In the gear train of a toy excavator, a worm wheel must slip on its shaft before a held arm breaks the teeth, at about 11 mN m. This piece is fixed to the 2 mm shaft, whose knurl measures 2.05 mm, and the wheel drives it by friction. The wheel is acetal, 2 mm wide with a 3.9 mm bore. Take its inner face as zero: in one place a fixed bearing face lies 3.2 mm before it, in the other a collar on the same shaft 3.05 mm; the next part on the shaft is 5.7 mm behind it. A spring of 0.5 mm wire, 5 mm outside, pushes the wheel inward with 7 N when it is 3.7 mm long, and nothing else sets that length. A 6 mm worm crosses the wheel's middle plane with its axis 9.6 mm from the shaft's. Friction may be taken as 0.2. It runs dry, indoors; 40,000 a year.

The slip torque sets the friction diameter. A raised ring, 12 mm outside and 1 mm wide, rubs at a mean of 11 mm, and the spring's end at 4.5 mm. With 7 N and a friction of 0.2 that gives 1.4 N x (5.5 + 2.25) mm = 10.9 N mm. The flange clears the worm by about 0.7 mm.

A sleeve runs through the wheel and the spring up to the next part, 5.7 mm behind the wheel's inner face. Its end fixes the spring at 3.7 mm, so nobody has to adjust it. It is moulded at 3.75 mm because the pressed-in shaft widens it by about 0.05, and the wheel still turns freely on it.

On the other side, a 6 mm boss ends 3 mm before the wheel, clear of both bearing and collar. The bore is 1.9 mm, pressed on the knurl along most of its 8.7 mm.

PA6 rubs well on acetal and stretches over the knurl. The mould parts at the flange's back, with the gate on the rim, because both ends bear.

The model, in CadQuery:

```python
"""Clutch disc. A boss, a flange with a raised ring, and the sleeve for worm wheel and spring.

z = 0 is the boss's end; the wheel's inner face, the brief's zero, lies on the ring at z = 3, and the sleeve points to +z.
"""

from math import radians, tan
import cadquery as cq

SHAFT_D = 2
KNURL_GRIP = 0.1
GEAR_BORE = SHAFT_D - KNURL_GRIP
LEAD_IN = 0.3
DRAFT = 0.6  # degrees, on the sleeve
FACE = 2
HUB_D = 6
HUB_L = 3
CLUTCH_D, CLUTCH_T, CLUTCH_RING_W, CLUTCH_RING_H, CLUTCH_SLEEVE_D = 12, 1.5, 1, 0.6, 3.8
SLEEVE_GROWTH = 0.05  # the sleeve is moulded so much slimmer, because its shaft widens it
CLUTCH_FITTED = 3.7
CLUTCH_L = HUB_L + FACE + CLUTCH_FITTED

bore, rim, sleeve, back, floor = GEAR_BORE / 2, CLUTCH_D / 2, (CLUTCH_SLEEVE_D - SLEEVE_GROWTH) / 2, HUB_L - CLUTCH_T, HUB_L - CLUTCH_RING_H
slim = (CLUTCH_L - floor) * tan(radians(DRAFT))

disc = (
    cq.Workplane("XZ")
    .polyline([
        (bore, 0), (HUB_D / 2, 0), (HUB_D / 2, back), (rim, back), (rim, HUB_L), (rim - CLUTCH_RING_W, HUB_L), (rim - CLUTCH_RING_W, floor),
        (sleeve, floor), (sleeve - slim, CLUTCH_L), (bore + LEAD_IN, CLUTCH_L), (bore, CLUTCH_L - LEAD_IN),
    ])
    .close()
    .revolve(360, (0, 0, 0), (0, 1, 0))
)

result = disc
```
